In a peristaltic pump, this shaft carries three discs whose rollers squeeze eight tubes, at up to 930 rpm. Measure from the pump flange's front face. To the front, discs 6 mm thick with 10 mm bores and M3 set screws are centred at 28, 71 and 114 mm, and a fixed sleeve with a 9.5 mm bore begins at 117.3 mm, inside an arm that begins at 117.5 mm. A 5 x 11 x 5 mm ball bearing lies between 127 and 132 mm and must locate the shaft. To the rear, an 8 x 16 x 5 mm bearing lies between 7 and 12 mm, followed by a 2 mm spacer and a coupling with 8 mm bore from 14 to 26 mm, its M3 set screw at 19 mm. The motor gives 1.2 N m, and at stall the tubes pull sideways with 83 N. Leaking reagent can reach it. Two pumps in each of 400 machines make 800 a year.

Torque is small here; straightness under the tubes' pull matters more. I turn the shaft from 303 stainless steel, grind the body and passivate it.

- **Body:** it is 9.96 mm thick, so the discs slide on. With 139 mm between bearings, 83 N at mid-span bends it by 0.05 mm.
- **Torque:** the 8 mm rear end carries 1.2 N m at 16 x 1200 / (π x 8³) = 12 MPa, slightly more at its flat.
- **Front end:** the 5 mm journal ends 0.2 mm inside the bearing's outer face. A washer and an M3 screw in the shaft's end can then clamp the inner ring against a 6.4 mm shoulder.
- **Rear end:** the shoulder stops 0.5 mm short of the rear bearing, so it can't brace the two bearings against each other. The coupling still could, through the spacer: slide it up by hand without force, then tighten its set screw.
- **Flats:** each disc has a flat 7 mm long and 0.5 mm deep for its set screw, and the coupling has one too. Burrs stay below the running diameter, and discs can be pulled off again.

CAD program (build123d, mm):

```python
"""Rotor shaft, drawn along z: the flange's front face lies at z = 0 and the front at negative z. Names in _Y give places along this axis."""

import functools
from build123d import *

HUB_Y = (-20, 12)
DISC_Y = (-28, -71, -114)
SHAFT_SHOULDER = HUB_Y[1] - 5.5  # it stays 0.5 mm clear of the rear bearing, so it can't brace the two bearings against each other
SHAFT_D = 10
SHAFT_FLAT = 4.5
FRONT_ARM_Y = (-121.5, -117.5)
BLOCK_Y = (-132, -122)
PITCH = {2: 0.4, 2.5: 0.45, 3: 0.5, 4: 0.7, 5: 0.8, 6: 1, 10: 1, 20: 1}  # M10 and M20 are fine threads
CUT = Mode.SUBTRACT
WAYS = {"+X": (1, 0, 0), "-X": (-1, 0, 0), "+Y": (0, 1, 0), "-Y": (0, -1, 0), "+Z": (0, 0, 1), "-Z": (0, 0, -1)}
HOME = Location()


def seats(way, *points):
    """Places whose z points the given way: out of the work, for a screw."""
    return [Plane(p, x_dir=(0, 1, 0) if way[1] == "X" else (1, 0, 0), z_dir=WAYS[way]).location for p in points]


def about(middle, size):
    return middle - size / 2, middle + size / 2


def outline(corners, plane=Plane.XY):
    """A polygon; a third number rounds its corner."""
    area = sum(a[0] * b[1] - b[0] * a[1] for a, b in zip(corners, corners[1:] + corners[:1]))
    corners = corners if area > 0 else corners[::-1]
    with BuildSketch(plane) as sketch:
        Polygon(*[c[:2] for c in corners], align=None)
        for c in corners:
            if c[2:] and c[2]:
                fillet(sketch.vertices().sort_by_distance((c[0], c[1], 0))[0], c[2])
    return sketch.sketch


def block(x, y, z, mode=Mode.ADD):
    with Locations((sum(x) / 2, sum(y) / 2, sum(z) / 2)):
        Box(x[1] - x[0], y[1] - y[0], z[1] - z[0], mode=mode)


def turned(profile, places=(HOME,), mode=Mode.ADD):
    """A profile of (radius, z) revolved about each place's z."""
    with BuildPart() as shape:
        revolve(outline(profile, Plane.XZ), Axis.Z)
    add([shape.part.solid().moved(p) for p in places], mode=mode)


def tapped(places, m, start, end):
    """A blind thread, its tap drill two pitches deeper."""
    core, floor = m - PITCH[m], end + 2 * PITCH[m]
    turned([(0, -start), (m / 2, -start), (m / 2, -end), (core / 2, -end), (core / 2, -floor), (0, -floor - 0.3 * core)], places, CUT)


@functools.cache
def make_rotor_shaft():
    r, tip = SHAFT_D / 2 - 0.02, BLOCK_Y[0] + 0.2
    with BuildPart() as shaft:
        turned([(0, tip), (2.2, tip), (2.5, tip + 0.3), (2.5, BLOCK_Y[0] + 5), (3.2, BLOCK_Y[0] + 5), (3.2, FRONT_ARM_Y[1] + 0.5), (r - 0.4, FRONT_ARM_Y[1] + 0.5), (r, FRONT_ARM_Y[1] + 0.9), (r, SHAFT_SHOULDER), (4, SHAFT_SHOULDER), (4, 24.5), (3.5, 25), (0, 25)])
        for y in DISC_Y:  # flats for the set screws
            block((-6, -SHAFT_FLAT), (-6, 6), about(y, 7), CUT)
        block((-6, -3.5), (-6, 6), (15, 26), CUT)
        tapped(seats("-Z", (0, 0, tip)), 3, 0, 6.5)
    return shaft.part


result = make_rotor_shaft()
```
